A robotic mower has a sloping panel at its tail that surrounds the stop button and guides it. 10,000 are needed a year, for outdoor use in sun and rain.

Datum: middle of the button's face; x up the slope, y across, z outward.

- Button: oval, 41 along x and 86 along y, stroke 5 inward. A flange 2.4 larger all round must stop at z -17; springs press it there with about 6 N.
- Button bracket: upper face at z -25, with 3.8 holes at (8, ±58) and (-16.5, ±44). It carries the panel and takes blows on the button.
- Lid: its straight rear edge passes x 51, z -12 in the middle and x 40, z -21 at y ±97. The surfaces should run on into each other.
- Shell: opening 199 wide, shifting up to 2 sideways.
- Someone may pull on the panel with 111 N.

The panel is seen, weathered and full of small features, so it is moulded in ASA with a 2.5 mm wall. The back is hollowed to follow the raised bezel and the collar round the button. With a plain domed back the wall would be 4.3 mm thick under the bezel and up to about 7 mm beside the guide, which would sink and show on the face. The hollow leaves about 2.5 mm, and about 3 mm where the guide joins the collar.

Its face is domed, 230 mm radius up the slope and 480 across, to run on from the lid. The dome falls away to the sides, so the upper edge curves from x 47 in the middle to x 37 at the ends. That keeps 3 to 4 mm at the surface to the lid's straight edge. At 194 mm wide it clears the shell even when that has shifted 2 mm.

An oval guide runs from z -4 to z -17 with about 0.5 mm of play round the button. Its lower end is the flange's stop. The button stands 4 mm above the collar, so a flat hand finds it, and ends 1 mm below when pressed.

Four bosses reach down to the bracket and take 3.5 mm thread-forming screws from behind, so none shows. A pull of 111 N in their middle puts about 28 N on each. A hand takes hold of an edge, though: at an upper corner, tipping up the slope adds 93 N and tipping across 59 N, so the nearest screw takes about 180 N. With 5 mm of full thread in ASA, at 20 MPa in shear, it holds about 3.14 x 3.5 x 5 x 20 = 1100 N.

The model, in FreeCAD:

```python
"""Tail panel."""

import FreeCAD as App
import Part
from FreeCAD import Vector
import math

SIDES = (-1, 1)  # right, left
LID_Y = 97
PANEL_Z, PANEL_R, PANEL_CROSS_R, PANEL_WALL = -7, 230, 480, 2.5
PANEL_LOW, PANEL_HIGH = (-46, -10), (47, 37)  # edges in the middle and at the sides
BEZEL, BEZEL_H, COLLAR_Z = (30, 51), 1.8, -4  # half axes
BUTTON = (20.5, 43)
BUTTON_PLAY = 0.4
BUTTON_SEAT = -17
BRACKET_Z = -25
PANEL_BOSSES = [(8, 58), (-16.5, 44)]
SMALL_BOSS_D = 7.5
SMALL_PILOT = 2.8


def tan(degrees):
    return math.tan(math.radians(degrees))


def both(*spots):
    """Each (x, y) on the right and on the left."""
    return [(x, s * y) for x, y in spots for s in SIDES]


def peg(x, y, d, z0, z1, draft):
    """A round boss or hole of diameter d at z0 that narrows by its draft toward z1."""
    h = abs(z1 - z0)
    return Part.makeCone(d / 2, d / 2 - h * tan(draft), h, Vector(x, y, z0), Vector(0, 0, z1 - z0))


def dome(top, r, cross_r, rise, half=130):
    """A block whose top, at height top + rise, is curved by r along x and by cross_r along y."""
    side = r + rise - math.sqrt((r + rise) ** 2 - half ** 2)
    z = top + rise
    left, right = Vector(-half, 0, z - side), Vector(half, 0, z - side)
    arc = Part.Arc(left, Vector(0, 0, z), right).toShape()
    rest = Part.makePolygon([right, Vector(half, 0, top - 150), Vector(-half, 0, top - 150), left])
    profile = Part.Face(Part.Wire([arc, *rest.Edges]))
    centre, axis = Vector(0, 0, top - cross_r), Vector(1, 0, 0)
    profile.rotate(centre, axis, -25)
    return profile.revolve(centre, axis, 50)


def panel_dome(rise):
    return dome(PANEL_Z, PANEL_R, PANEL_CROSS_R, rise)


def oval(half_axes, z, grow=0):
    a, b = half_axes[0] + grow, half_axes[1] + grow
    return Part.Wire([Part.Ellipse(Vector(0, b, z), Vector(-a, 0, z), Vector(0, 0, z)).toShape()])


def loft(*sections):
    return Part.makeLoft(list(sections), True, True)


def button_hole():
    return loft(*[oval(BUTTON, z, BUTTON_PLAY + draft) for z, draft in ((BUTTON_SEAT, 0.3), (0, 0))])


low_right, low_left = Vector(PANEL_LOW[1], -LID_Y, -40), Vector(PANEL_LOW[1], LID_Y, -40)
high_right, high_left = Vector(PANEL_HIGH[1], -LID_Y, -40), Vector(PANEL_HIGH[1], LID_Y, -40)
edge = Part.Wire([
    Part.Arc(low_right, Vector(PANEL_LOW[0], 0, -40), low_left).toShape(),
    Part.LineSegment(low_left, high_left).toShape(),
    Part.Arc(high_left, Vector(PANEL_HIGH[0], 0, -40), high_right).toShape(),
    Part.LineSegment(high_right, low_right).toShape(),
])
panel = Part.Face(edge).extrude(Vector(0, 0, 40))
panel = panel.makeFillet(2, [e for e in panel.Edges if e.BoundBox.ZLength > 1])
panel = panel.common(panel_dome(0))

bezel = loft(oval(BEZEL, PANEL_Z - 4, 1.5), oval(BEZEL, PANEL_Z + 3, -1.5))
panel = panel.fuse(bezel.common(panel_dome(BEZEL_H)))
# bevelled collar round the button
panel = panel.fuse(loft(oval(BUTTON, PANEL_Z - 1.5, 6.5), oval(BUTTON, COLLAR_Z, 1.6))).removeSplitter()
panel = panel.cut(panel_dome(-PANEL_WALL))

# hollow behind bezel and collar: 2.7 aside and 3.4 down leave the wall, square to their slopes
hollow = loft(oval(BEZEL, PANEL_Z - 11, 4.5 - 2.7), oval(BEZEL, PANEL_Z + 3, -1.5 - 2.7))
hollow = hollow.common(panel_dome(BEZEL_H - PANEL_WALL))
hollow = hollow.fuse(loft(oval(BUTTON, PANEL_Z - 1.5 - 3.4, 6.5), oval(BUTTON, COLLAR_Z - 3.4, 1.6))).removeSplitter()
panel = panel.cut(hollow)

# screw bosses and guide of the button
for x, y in both(*PANEL_BOSSES):
    boss = peg(x, y, SMALL_BOSS_D + 0.3, PANEL_Z, BRACKET_Z, 1)
    panel = panel.fuse(boss.common(panel_dome(-0.5)))
panel = panel.fuse(loft(oval(BUTTON, BUTTON_SEAT, 2.3), oval(BUTTON, PANEL_Z, 2.5)))  # reaches up into the collar
panel = panel.removeSplitter()

panel = panel.cut(button_hole())
for x, y in both(*PANEL_BOSSES):
    panel = panel.cut(peg(x, y, SMALL_PILOT + 0.15, BRACKET_Z, BRACKET_Z + 12, 0.8))

result = panel.removeSplitter()
Part.show(result)
```
